A robot charges by standing on a tray whose spring contacts press up against its underside. Each pole needs a conductor through the plastic floor, which is 3.5 mm thick at that point and has a square hole of 3.1 mm. Inside, a ring terminal 0.5 mm thick with a 3.2 mm hole must be clamped by an M3 nut 2.4 mm high. The current is 0.5 A at 5 V. The outer face gets rubbed every day and touched by children, and may stand at most 1.5 mm below the floor's surface. Nothing may be soldered in place, since heat would spoil the plastic, and the nut is tightened from inside with no tool outside. 20,000 a year.

A stud with a head outside and a nut inside makes contact, clamps the terminal and needs no heat. At 20,000 a year, cold heading from brass wire forms it with almost no waste, and brass carries 0.5 A easily. Nickel plating keeps the rubbed face from tarnishing.

The head is 6 mm across and 1 mm high, with a 0.4 mm rounded edge so that the tray's spring slides onto it.

Under it is a neck 3 mm square and 2 mm long. In the 3.1 mm hole it stops the stud from turning, so the nut can be tightened from inside alone. The neck ends within the 3.5 mm floor, so it cannot hold the terminal off.

The M3 thread is rolled from 2.5 mm up to the end at 8 mm. Floor, terminal and nut take 6.4 mm, which leaves 1.6 mm of thread beyond the nut.

CAD program (build123d, mm):

```python
"""Dock contact. A stud with a square neck; a nut clamps the lead's crimped tag on it."""

from build123d import *

CONTACT_D = 3
CONTACT_L = 8
CONTACT_NECK = 2
CONTACT_HEAD_D = 6
CONTACT_HEAD_H = 1
UP = (Align.CENTER, Align.CENTER, Align.MIN)
CUT = Mode.SUBTRACT


def bore(d, z0, z1, mode=CUT):
    """A plain cylinder from z0 up to z1."""
    with Locations((0, 0, z0)):
        Cylinder(d / 2, z1 - z0, align=UP, mode=mode)


with BuildPart() as contact:
    bore(CONTACT_HEAD_D, -CONTACT_HEAD_H, 0, Mode.ADD)
    fillet(contact.edges().sort_by(Axis.Z)[0], 0.4)
    Box(CONTACT_D, CONTACT_D, CONTACT_NECK, align=UP)
    bore(CONTACT_D, 0, CONTACT_L, Mode.ADD)

result = contact.part
```
